Between the lower shelf and the upper box of a laboratory cabinet stands a wall that carries a projecting valve rail. Heights are from the shelf, widths from the middle.

- Shelf at 0 and underside of the box at 340 mm, both sheet steel, welded on. Side panels are 978 mm apart.
- Frame posts stand 18 mm behind the wall's front face.
- The rail is 840 mm long, juts out 104 mm and has captive M4 nuts. They sit at ±408 mm, heights 224 and 244, and at 0, ±152 and ±304 mm, height 244. Screws go in from behind.
- Six pairs of valve leads pass through at ±76, ±228 and ±380 mm, height 222.5, in rubber grommets for 10 mm holes.
- A hand may press down on the rail's front edge with 100 N.
- Acid splashes in front, electrics behind.
- Yearly: 200.

The hand on the rail is the load: 100 N × 104 mm = 10.4 N m. Spread along 840 mm, and taken wholly by the sheet on one side of the rail, it bends 1 mm steel to 74 MPa. DC01 stands that, so the skin can be thin. A hand at the very end of the rail spreads less well and should be tried on the first cabinet.

One laser-cut blank gets two bends. They turn a lip back at the head and the foot, each ending 18 mm behind the front face, just at the posts. The lips lie flat on box and shelf for the welds and stiffen both edges.

There are nine 4.5 mm holes for the rail's screws and six of 10 mm for the grommets. Nothing else pierces the wall, so splashes stay in front. It is powder-coated with the cabinet.

The part in FreeCAD (millimetres):

```python
"""Upright wall. Here z is measured from the bench, so the shelf lies at z = 145; y runs to the back, and the wall's front face is at y = 252."""

import FreeCAD as App
import Part
from FreeCAD import Vector

STATIONS, PITCH = 6, 152
STATION_X = [PITCH * (k - (STATIONS - 1) / 2) for k in range(STATIONS)]
WIDTH = 980
SKIN, BEND = 1, 1
DECK_Z = 145
WALL_Y, WALL_LIP = 252, 18
BOX_Z = 485
INSIDE_X = WIDTH / 2 - SKIN
CLEAR = {3: 3.4, 4: 4.5, 5: 5.5}  # clearance holes
GROMMET_HOLE = 10
VALVE_Z = 379
RAIL_SCREW_X = 408
RAIL_SCREW_UP = 10
TAB_X = [x + PITCH / 2 for x in STATION_X[:-1]]
LEAD_DROP = 11.5


def rounded_block(y, bottom, top, radius):
    """A block over the full width, with its two long front edges rounded."""
    block = Part.makeBox(2 * INSIDE_X, WALL_LIP, top - bottom, Vector(-INSIDE_X, y, bottom))
    edges = [e for e in block.Edges
             if abs(e.Length - 2 * INSIDE_X) < 1e-3 and abs(e.CenterOfMass.y - y) < 1e-3]
    return block.makeFillet(radius, edges)


def holes(d, spots):
    """Drills through the wall at the given x and z."""
    return [Part.makeCylinder(d / 2, 3 * SKIN, Vector(x, WALL_Y - SKIN, z), Vector(0, 1, 0))
            for x, z in spots]


RAIL_SCREWS = [(sx * RAIL_SCREW_X, VALVE_Z + sz * RAIL_SCREW_UP) for sx in (-1, 1) for sz in (-1, 1)]
TAB_SCREWS = [(x, VALVE_Z + RAIL_SCREW_UP) for x in TAB_X]

outside = rounded_block(WALL_Y, DECK_Z, BOX_Z, BEND + SKIN)
inside = rounded_block(WALL_Y + SKIN, DECK_Z + SKIN, BOX_Z - SKIN, BEND)
part = outside.cut(inside)
part = part.cut(holes(CLEAR[4], RAIL_SCREWS + TAB_SCREWS))
part = part.cut(holes(GROMMET_HOLE, [(x, VALVE_Z - LEAD_DROP) for x in STATION_X]))

result = part
Part.show(result)
```
